A small gear shaft in a servo turns at up to 1,700 rpm between two of these bearings, one at each end, with up to 240 N on the more heavily loaded one at stall. Each sits in a blind 3.5 mm H7 seat, 2.3 mm deep at one end of the shaft and 2.35 at the other, and its face must stand 0.2 or 0.15 mm proud of the housing, measured from the seat's mouth, because the shaft's shoulder runs against it. The hardened journal is 1.985 mm across and 2.3 long, with a 0.2 mm fillet at the shoulder; with two in each servo, 6,000 are needed a year, and they live in grease.

One piece can serve both ends: a length of 2.5 mm bottoms in either seat and stands proud by exactly the 0.2 or 0.15 mm asked for. The seat's floor, not the press, then sets the shaft's end play.

Phosphor bronze takes the load: 240 N on a journal of 2 mm with some 1.9 mm in contact is about 65 MPa. The outside is 3.525 mm, which grips the 3.5 mm seat. The bore is 2.0 mm after pressing and burnishing, with 0.015 mm of play.

Both mouths of the bore have a 0.2 mm chamfer. Without it the journal's fillet would ride on the edge and hold the shoulder off the face. With the same chamfer at both ends, the bush can go in either way round. Outside edges have 0.15 mm chamfers to start the press. Bore and seat are cut from bar in one chucking.

The part in CadQuery (millimetres):

```python
"""Rear bush."""

import cadquery as cq

REAR_BORE = 2
JOURNAL_FILLET = 0.2
REAR_BUSH_D = 3.5
REAR_BUSH_L = 2.5
PRESS = 0.025
GEAR_EDGE = 0.15

seat_d = REAR_BUSH_D
bore = REAR_BORE
length = REAR_BUSH_L
mouth = JOURNAL_FILLET

result = (
    cq.Workplane("XY")
    .circle((seat_d + PRESS) / 2)
    .extrude(length)
    .edges("%CIRCLE")
    .chamfer(GEAR_EDGE)
    .faces(">Z")
    .workplane()
    .hole(bore)
    .edges("%CIRCLE")
    .edges(cq.selectors.RadiusNthSelector(0))
    .chamfer(mouth)
)
```
